- Carries an air cylinder's force to the load: 1,961 N push, 1,621 N pull, 76.2 mm stroke, up to 500 mm/s without a load.
- The load is up to 40 kg, moved along the axis. The cylinder has no cushions, so the machine's throttles must land the load at 90 mm/s or less.
- Datum: the shoulder where the load seats; positive runs toward the piston.
- Load: 7/16-20 male thread, 19 mm long, ahead of the datum. The rod must be held from turning while the load is tightened.
- Gland: 15.9 mm bearing for a 5/8 in rod. When retracted, its face is at 9.5 mm and its wiper's lip at 12.7 mm. The seals' free lips measure 15.18 mm inside, and they pass over the rod's front end at assembly.
- Piston: seats at 146.2 mm in a 15.9 mm recess, with a 7/16-20 thread through the remaining 18.1 mm. Tightened to 14 N m. Behind it is a 16 mm pocket.
- Dust and oil mist on the exposed rod.
- 1,000 a year.

Seals and dust call for a hard, smooth surface. The rod is C45, turned and milled, then induction hardened, ground to 15.83 mm, hard chromed and polished between the shoulders. The threads stay unplated.

Two flats, 12.7 mm across and 7 mm long, take a 1/2 in spanner and stay outside the gland when retracted. They are cut in a 15.1 mm neck, smaller than the seals' free lips, so their corners don't touch the lips. A 20° ramp then opens the lips to full size, ending at 8.3 mm, before the wiper's position.

Both threads end in a 9.4 mm relief with rounded corners, to let the load and piston seat on their shoulders. At the shoulder the corner is 11.4 mm across, and a hole drilled for this thread is 9.9 mm. The piston as drawn has no countersink there and catches about 0.3 mm short of its seat. A corner that clears the plain hole could be 0.25 mm at most, a sharp notch in the rod's weakest section, so it stays at 1 mm. Instead, the piston's designer is asked to countersink the thread at the recess's floor, at 90° to 11.5 mm across, and the load's designer to do the same at the thread's mouth. This goes 0.8 mm deep, within the relief's 2.5 mm, and so costs no thread in use.

The relief is the weakest section. The push goes through the shoulders, so the relief carries the pull: 1,621 N on 69.4 mm² is 23 MPa. It also stops the load at the end of the outward stroke. With the rod's body as the only spring, 283 kN/mm, 40 kg landing at 90 mm/s pulls with 0.09 × √(283,000,000 × 40) = 9.6 kN, or 138 MPa; the other parts give too, so the true pull is lower. Tightening the piston adds about 6.3 kN, or 91 MPa, at the rear relief. Landing and tightening together make 229 MPa, below the 305 MPa at which normalised C45 yields.

CAD program (FreeCAD, mm):

```python
"""Piston rod. The load bears on the shoulder at z = 0, the piston on the one at z = ROD_L."""

import math
import FreeCAD as App
import Part
from FreeCAD import Vector

IN = 25.4
STROKE = 3 * IN
ROD_SIZE = 5 / 8 * IN
ROD_THREAD_D = 7 / 16 * IN  # 7/16-20 UNF, NFPA small male rod end
EDGE = 0.4  # edge break
HEAD_L = 1.5 * IN
PILOT_L = 4
THREAD_CHAMFER = 0.9
PISTON_SEAT_DEPTH = 2.5
ROD_D = ROD_SIZE - 0.045  # ground size, under the chrome
ROD_OUT = 1 * IN  # head's face to the shoulder, retracted
ROD_END_L = 0.75 * IN
ROD_STUD_L = 0.75 * IN
ROD_L = ROD_OUT + HEAD_L + PILOT_L + STROKE + PISTON_SEAT_DEPTH  # shoulder to shoulder
ROD_RELIEF_D, ROD_RELIEF_W, ROD_RELIEF_R = 9.4, 2.5, 1  # the corner needs an 11.5 countersink in the mating thread
ROD_NECK_D, ROD_NECK_L, ROD_RAMP = 15.1, 7.3, 20  # the seal lips clear the flats and ride up the ramp
ROD_RAMP_L = (ROD_D - ROD_NECK_D) / 2 / math.tan(math.radians(ROD_RAMP))
FLATS, FLATS_L = 0.5 * IN, 7  # for a 1/2 in spanner


def polyline(*points):
    """The edges through (diameter, z) points, in the XZ plane."""
    return Part.makePolygon([Vector(d / 2, 0, z) for d, z in points]).Edges


def relief(z):
    """The edges of a thread relief from z to z + ROD_RELIEF_W, upwards."""
    r = ROD_RELIEF_R
    x = ROD_RELIEF_D / 2 + r  # centre of the corner arcs
    low, high = z + r, z + ROD_RELIEF_W - r
    dx = x - ROD_THREAD_D / 2
    dz = math.sqrt(r**2 - dx**2)  # the arcs run out at the thread's diameter
    m = r * math.sqrt(0.5)
    start, end = Vector(x - dx, 0, low - dz), Vector(x - dx, 0, high + dz)
    bottom, top = Vector(x - r, 0, low), Vector(x - r, 0, high)
    return [
        Part.makeLine(Vector(x - dx, 0, z), start),
        Part.Arc(start, Vector(x - m, 0, low - m), bottom).toShape(),
        Part.makeLine(bottom, top),
        Part.Arc(top, Vector(x - m, 0, high + m), end).toShape(),
        Part.makeLine(end, Vector(x - dx, 0, z + ROD_RELIEF_W)),
    ]


# The reliefs' short end lines continue the thread's cylinder, so the thread starts at the arc's run-out
lower, upper = relief(-ROD_RELIEF_W), relief(ROD_L)
lower_start = lower[1].BoundBox.ZMin if False else -ROD_RELIEF_W + ROD_RELIEF_R - math.sqrt(
    ROD_RELIEF_R**2 - (ROD_RELIEF_D / 2 + ROD_RELIEF_R - ROD_THREAD_D / 2) ** 2
)
upper_end = ROD_L - lower_start

edges = polyline(
    (0, -ROD_END_L),
    (ROD_THREAD_D - 2 * THREAD_CHAMFER, -ROD_END_L),
    (ROD_THREAD_D, -ROD_END_L + THREAD_CHAMFER),
    (ROD_THREAD_D, lower_start),
)
edges += lower[1:]
edges += polyline(
    (ROD_THREAD_D, 0),
    (ROD_NECK_D - 2 * EDGE, 0),
    (ROD_NECK_D, EDGE),
    (ROD_NECK_D, ROD_NECK_L),
    (ROD_D, ROD_NECK_L + ROD_RAMP_L),
    (ROD_D, ROD_L - EDGE),
    (ROD_D - 2 * EDGE, ROD_L),
    (ROD_THREAD_D, ROD_L),
)
edges += upper[:-1]
edges += polyline(
    (ROD_THREAD_D, upper_end),
    (ROD_THREAD_D, ROD_L + ROD_STUD_L - THREAD_CHAMFER),
    (ROD_THREAD_D - 2 * THREAD_CHAMFER, ROD_L + ROD_STUD_L),
    (0, ROD_L + ROD_STUD_L),
    (0, -ROD_END_L),
)
rod = Part.Face(Part.Wire(edges)).revolve(Vector(0, 0, 0), Vector(0, 0, 1), 360)

for y in (FLATS / 2, -FLATS / 2 - ROD_D):
    rod = rod.cut(Part.makeBox(2 * ROD_D, ROD_D, FLATS_L, Vector(-ROD_D, y, 0)))

result = rod
Part.show(result)
```
